If someone trips over the cord of this 220 V fan, the pull must end here and not at the connections. Datum: the top faces of two bosses in the housing, 18 mm apart, 7.2 mm across, with pilot holes for 3.5 mm screws.

- The cord is round, 6 mm over its PVC sheath, with two cores. It runs between the bosses, square to the line through them.
- Under it the housing has three saddles, 2 mm wide and 7 mm apart along the cord, the middle one between the bosses. The outer two are 8.5 mm below the datum, the middle one 4.5 mm.
- Pull: 100 N, without cutting the sheath.
- The part lies among live leads and must insulate and resist flame.
- Room: 33 mm along the line of the screws, 9 mm above the datum including screw heads.
- 100,000 a year.

A flat bar would pinch the cord only at the middle saddle. This clamp also has two ridges, 4 mm deep, that push the cord down onto the outer saddles. The gap is then 4.5 mm at all three places: 8.5 − 4 outside and 4.5 in the middle. The 6 mm sheath is squeezed by 1.5 mm three times and steps up and down by 4 mm between them, so the pull is shared by bends and pinches and no single edge has to bite. The 100 N pull is still to be tested.

The material is flame-retardant PA6: it insulates, and it is stiffer than polypropylene across the 18 mm between the screws. The plate is 18 × 27 mm and 2.5 mm thick, with two 4 mm holes. It is a simple injection moulding, parted at the face that bears on the bosses, with tapered ridges.

The model, in CadQuery:

```python
"""Cord clamp. Two ridges step the cord over the middle saddle, and it is pinched on all three"""

from math import radians, tan
import cadquery as cq

WALL, DRAFT = 2.5, 0.6
CORD_D = 6
CLAMP_PITCH = 18
CORD_STEP = 4
SADDLE_PITCH = 7


def slope(height, angle=DRAFT):
    return height * tan(radians(angle))


outline = (
    cq.Sketch()
    .rect(2 * SADDLE_PITCH + 4, CLAMP_PITCH + 9)
    .vertices()
    .fillet(4)
)
plate = cq.Workplane("XY").placeSketch(outline).extrude(WALL, taper=1)

# Straight ribs, thicker toward the root
grow = 2 * slope(CORD_STEP)
ribs = (
    cq.Workplane("XY")
    .pushPoints([(-SADDLE_PITCH, 0), (SADDLE_PITCH, 0)])
    .rect(2 + grow, 2 * CORD_D + 2 + grow)
    .extrude(CORD_STEP, taper=DRAFT)
    .mirror("XY")
)

result = (
    plate.union(ribs)
    .faces(">Z")
    .workplane(origin=(0, 0, 0))
    .pushPoints([(0, -CLAMP_PITCH / 2), (0, CLAMP_PITCH / 2)])
    .hole(2 * 2)
)
```
